Contractors screw their supply hose to this part under a washing drone: an M22 x 1.5 nut with a 14 mm plug and O-ring, carrying water at 220 bar, with up to 11 kg of hose hanging from it. Above, it goes into a G1/4 port with 12 mm of thread, sealed by a copper ring of 13.5 x 18 x 1.5 mm, and the line beyond has a 6 mm bore. The port's face lies on a 3 mm bracket, and ring and part reach it from below through a 19.5 mm hole. It is coupled and uncoupled daily, often with wet and dirty hands, must stay tight in the port when the hose nut is undone, and is needed 100 times a year.

Both ends are round and share one axis, so I turn it from 24 mm hexagon bar. The hexagon that remains, 6 mm high, lets a fitter tighten it in the port. Stainless 303 resists the water and threads cleanly.

The hose end has 15 mm of M22 x 1.5 thread and a 14 mm seat, 10 mm deep including its mouth. A cone of 20 degrees a side, 2.5 mm long, opens that mouth to 15.8 mm and leads the O-ring in without cutting it. Between the seat and the thread's root, 20.2 mm, 220 bar gives a hoop stress of about 63 MPa.

The other end is a G1/4 stud, 12 mm long in all. An 18 mm collar presses the whole copper ring, and an 11 mm relief lets the thread run out before it. The collar is 2 mm high: with the ring's 1.5 mm it keeps the hexagon 0.5 mm clear of the 3 mm bracket. The through bore is 6 mm, as in the line beyond.

The model, in CadQuery:

```python
"""Inlet nipple."""

import math
import cadquery as cq

PIPE_D = 13.16
PORT_RING = (18, 13.5, 1.5)


def lathe(profile):
    """Revolves (radius, z) about z."""
    return cq.Workplane("XZ").polyline(profile).close().revolve(360, (0, 0, 0), (0, 1, 0))


NIPPLE_FLATS, NIPPLE_COLLAR, NIPPLE_HEX, NIPPLE_L, NIPPLE_STUD, NIPPLE_RELIEF, NIPPLE_BORE = 24, 2, 8, 26, 12, 3, 6
NIPPLE_THREAD, NIPPLE_SEAL, NIPPLE_NECKS = (22, 1.5), (14, 10), (11, 19.6)
NIPPLE_LEAD, NIPPLE_LEAD_ANGLE = 2.5, 20  # leads the supply hose's O-ring in
NIPPLE_MOUTH = NIPPLE_SEAL[0] / 2 + NIPPLE_LEAD * math.tan(math.radians(NIPPLE_LEAD_ANGLE))

# M22 x 1.5 hose coupling with a bored 14 mm seal face, on a G1/4 thread
r, big, (seal, deep), (upper, lower), relief = PIPE_D / 2, NIPPLE_THREAD[0] / 2, NIPPLE_SEAL, NIPPLE_NECKS, -NIPPLE_HEX - NIPPLE_RELIEF
body = lathe([
    (0, NIPPLE_STUD), (r - 1, NIPPLE_STUD), (r, NIPPLE_STUD - 1), (r, NIPPLE_RELIEF),
    (upper / 2, NIPPLE_RELIEF), (upper / 2, 0), (PORT_RING[0] / 2, 0),
    (PORT_RING[0] / 2, -NIPPLE_HEX), (lower / 2, -NIPPLE_HEX), (lower / 2, relief),
    (big, relief), (big, 1 - NIPPLE_L), (big - 1, -NIPPLE_L), (0, -NIPPLE_L),
])
hexagon = (
    cq.Workplane("XY", origin=(0, 0, -NIPPLE_HEX))
    .polygon(6, NIPPLE_FLATS / math.cos(math.pi / 6))
    .extrude(NIPPLE_HEX - NIPPLE_COLLAR)
)
bore = cq.Workplane("XY", origin=(0, 0, -NIPPLE_L)).circle(NIPPLE_BORE / 2).extrude(NIPPLE_L + NIPPLE_STUD)
seat = lathe([
    (0, -NIPPLE_L), (NIPPLE_MOUTH, -NIPPLE_L), (seal / 2, NIPPLE_LEAD - NIPPLE_L),
    (seal / 2, deep - NIPPLE_L), (0, deep - NIPPLE_L),
])

result = body.union(hexagon).cut(bore).cut(seat)
```
